Four rod antennas hang under a drone's arm roots, and each needs a holder. We build 120 aircraft a year, so 480 holders.

Measure from the arm's axis (level) and the antenna's axis (upright). The arm root is a 38 mm round aluminium stub. A 45 mm head begins 11 mm outboard of the antenna. The plastic body shell ends 34 mm inboard; its end face has a notch 6.3 mm wide and 3.3 mm deep, open below, under the stub.

The antenna's jack has a body 7.1 mm square and 5.5 mm high, with a 1/4-36 thread pointing down. Its 1.8 mm coaxial lead runs inboard to the shell 21 mm below the arm's axis.

The rod is 89 mm long and weighs 8 g. It must hang upright, in rain and after knocks.

The holder has a saddle on top, a square pocket and a cable way, all small and light, so it is printed in PA12 without tooling.

The top is a trough of 19.05 mm radius that beds on the stub for 40 mm and is bonded there. A tongue 6 mm wide reaches 3 mm into the shell's notch. Without it the holder could be glued on turned round the stub, and the rod would lean.

A 7.3 mm square pocket keeps the jack from turning when the antenna is screwed on. The jack drops in from above before bonding and rests on a 2 mm floor with a 6.6 mm hole for its thread. A groove 2.6 mm wide leads the coax inboard under the stub, out of sight. The underside rises toward the body at 7°. The outer end stops 6 mm past the antenna, 5 mm short of the head.

CAD program (CadQuery, mm):

```python
"""Antenna mount. Bonded under a stub: x along the arm from the antenna, z from the arm's axis."""

import cadquery as cq

FLARE_BACK = 70  # from the outer end of the 45 mm head to the end of the body shell
STUB_D = 38
MOUNT_TONGUE = (3, 6)  # enters a notch in the shell and sets the antenna upright
ANTENNA_BACK = 36
MOUNT_DROP = 27
COAX_DROP = 21
MOUNT_L = FLARE_BACK - ANTENNA_BACK

mount = (
    cq.Workplane("XY", origin=(0, 0, -STUB_D / 2 + 2))
    .moveTo(-MOUNT_L, -6)
    .lineTo(0, -6)
    .threePointArc((6, 0), (0, 6))
    .lineTo(-MOUNT_L, 6)
    .close()
    .extrude(STUB_D / 2 - 2 - MOUNT_DROP)
)
slope = (
    cq.Workplane("XY")
    .box(2 * MOUNT_L - 14, 14, 6.5)
    .rotate((0, 0, 0), (0, 1, 0), 7)
    .translate((-MOUNT_L - 1, 0, -MOUNT_DROP))
)
tongue = cq.Workplane("XY").box(MOUNT_TONGUE[0] + 1, MOUNT_TONGUE[1], 5.2).translate(
    (1 - MOUNT_L - (MOUNT_TONGUE[0] + 1) / 2, 0, -STUB_D / 2 + 1 - 5.2 / 2)
)
stub = cq.Workplane("YZ").circle(STUB_D / 2 + 0.05).extrude(2 * MOUNT_L, both=True)
coax_l = MOUNT_L + MOUNT_TONGUE[0] + 1
coax = cq.Workplane("XY", origin=(-coax_l / 2, 0, -COAX_DROP - 1.2)).box(
    coax_l, 2.6, 6, centered=(True, True, False)
)
seat = cq.Workplane("XY", origin=(0, 0, 2 - MOUNT_DROP))

mount = (
    mount.cut(slope)
    .union(tongue)
    .cut(stub)
    .cut(coax)
    .cut(seat.rect(7.3, 7.3).extrude(10))
    .cut(seat.circle(3.3).extrude(-3))
)

result = mount
```
